Design the cloth that covers the back of the thumb on an air-driven glove.

- Datum: the first holder of the bellows that lies along the thumb; distances run toward the tip.
- Root: joins the glove's body at 27 mm, where it is 19 mm wide.
- Sides: from about 65 mm on, it is sewn to the thumb's side walls, 1.5 mm cloth whose middles are 25 mm apart. They run round the tip on a half circle centred at 117 mm. On the side away from the fingers the wall's cloth flares out, and is sewn on from the root.
- Plastic holders pass through it: shanks of 3 × 4 mm at 40, 60, 80 and 100 mm, and one of 4 × 12 mm at 121 mm, the longer side across. Under the cloth each shank ends in a thin sole, 9 × 14 mm on the first four and 19 × 14 mm on the last, which is buttoned through the slot.
- An elastic tape, 20 mm wide but tapered to 16.6 mm at the root, is sewn underneath and takes most of the 17 N pull at 25% stretch.
- The thumb bends through 120°.
- 30,000 a year.

The strip must stretch with the thumb and still hold five plastic shanks. Jersey-faced neoprene, 1.5 mm thick, does both: it shares the pull with the tape and doesn't fray at a cut edge, so the slots need no hem.

One steel-rule die cuts the outline and all the slots, which fixes the holders' spacing without marking out. Each slot is 0.2 mm larger than its shank each way, with rounded corners so that a tear has no sharp place to start. The soles are larger than the slots, so the cloth must stretch over them: each of the first four slots is less than a third as far round as its sole, and is drawn over it with a button hook, one end after the other. The last slot, 12.2 mm across, is drawn over its 14 mm wide sole by hand.

From its 19 mm root the blank widens within 20 mm to the full width of the thumb. Past that it is 26.5 mm wide, which takes it to the outer faces of the side walls, and its tip is a half circle of 13.25 mm radius. The whole blank is 103 mm long. It lies flat for sewing and bends only between the holders.

The part in CadQuery (millimetres):

```python
"""Thumb strip."""

import math
import cadquery as cq

CLOTH_T = 1.5                   # jersey-faced neoprene
ROOT_W = 20
THUMB_W, THUMB_TIP = 25, -3                         # between the middles of the thumb's side walls; the centre of its round tip, from the last neck
THUMB_EDGES = [(37, -11.5, 11.5), (47, -12.8, 13.8)]        # its back widens from its root: how far along, and its two edges
THUMB_MOUTH = 60
PITCH = 20                      # from neck to neck along the cloth
NECK_L = 7
ARCH_W = 18                     # the holders' width; the thumb's root reaches half of it to one side of the middle line
CLIP_SHANK, CAP_SHANK, SHANK_R, SLOT_PLAY = (3, 4), (4, 12), 1.4, 0.2
CAP_SHANK_X = 1

BENDS = (25, 21, 17, 15)        # of each group of folds past the knuckle, in degrees
ROOT_GROUPS = 2                 # these lie straight on the back of the hand
THUMB_ROOT = 1.35               # the thumb's first one lies at its seam with the body

FOOT = CLOTH_T / 2
GROUP_L = PITCH - NECK_L
FOLD_L = GROUP_L - 1
LAST_NECK = ROOT_GROUPS + len(BENDS)
WIDE = 100                      # well past both edges of the strip


def button_slot(u, shank=CLIP_SHANK):
    return (
        cq.Workplane("XY")
        .box(shank[0] + SLOT_PLAY, shank[1] + SLOT_PLAY, 4 * CLOTH_T)
        .edges("|Z")
        .fillet(SHANK_R)
        .translate((u, 0, 0))
    )


def strip_edge():
    """The points (u, v) round the thumb's back, from one corner of its root to the other."""
    half, hub = THUMB_W / 2 + FOOT, LAST_NECK * PITCH + THUMB_TIP
    flank = [(THUMB_ROOT * PITCH, -ROOT_W / 2, ARCH_W / 2), *THUMB_EDGES, *((u, -half, half) for u in range(THUMB_MOUTH + 5, hub, 4))]
    tip = [(hub + half * math.cos(math.radians(a)), half * math.sin(math.radians(a))) for a in range(-90, 91, 15)]
    return [*((u, v) for u, v, _ in flank), *tip, *((u, v) for u, _, v in flank[::-1])]


def strip_pattern():
    """The strip laid flat, with its button slots."""
    edge = strip_edge()
    pattern = (
        cq.Workplane("XY", origin=(0, 0, -FOOT))
        .moveTo(*edge[0])
        .spline(edge[1:], includeCurrent=True)
        .close()
        .extrude(CLOTH_T)
    )
    for neck in range(ROOT_GROUPS, LAST_NECK):
        pattern = pattern.cut(button_slot(neck * PITCH))
    return pattern.cut(button_slot(LAST_NECK * PITCH + CAP_SHANK_X, CAP_SHANK))


def between(pattern, first, last):
    """The length of the flat strip from first to last."""
    zone = cq.Workplane("XY").box(last - first, WIDE, WIDE, centered=(False, True, True))
    return pattern.intersect(zone.translate((first, 0, 0)))


def rolled(piece, start, angle, r):
    """A length of the flat strip that lies within one fold, as a solid on that fold's drum."""
    def wall(edge):
        straight = edge.geomType() == "LINE"
        spots = edge.positions([k / 24 for k in range(25)])
        rails = []
        for w in (-FOOT - 0.3, FOOT + 0.3):
            rail = [
                cq.Vector((r + w) * math.sin((p.x - start) / r), p.y, (r + w) * math.cos((p.x - start) / r) - r)
                for p in spots
            ]
            if straight:
                rails.append(cq.Edge.makeLine(rail[0], rail[-1]))
            else:
                rails.append(cq.Edge.makeSpline(rail, parameters=list(range(25))))
        return cq.Face.makeRuledSurface(*rails)

    drum = (
        cq.Workplane("YZ")
        .rect(WIDE, CLOTH_T)
        .revolve(angle + 8, (0, -r), (1, -r))
        .rotate((0, 0, -r), (0, 1, -r), -4)
        .val()
    )
    walls = cq.Shell.makeShell([wall(e) for e in piece.faces("<Z").edges().vals()])
    return min(drum.split(walls).Solids(), key=lambda s: s.Volume())


def folded(pattern):
    """The pattern as cloth, folded between each two necks past the knuckle."""
    parts, place, done = [], cq.Location(), 0
    for k, angle in enumerate(BENDS, ROOT_GROUPS):
        start = (k + 0.5) * PITCH - FOLD_L / 2
        end = start + FOLD_L
        r = FOLD_L / math.radians(angle)
        parts.append(between(pattern, done, start).val().moved(place))
        fold = rolled(between(pattern, start, end), start, angle, r)
        parts.append(fold.moved(place * cq.Location((start, 0, 0))))
        place = (
            place
            * cq.Location((start, 0, -r))
            * cq.Location((0, 0, 0), (0, 1, 0), angle)
            * cq.Location((-end, 0, r))
        )
        done = end
    parts.append(between(pattern, done, done + WIDE).val().moved(place))
    solids = [s for part in parts for s in part.Solids()]
    return solids[0].fuse(*solids[1:], glue=True, tol=1e-4).clean()


result = cq.Workplane(obj=folded(strip_pattern()))
```
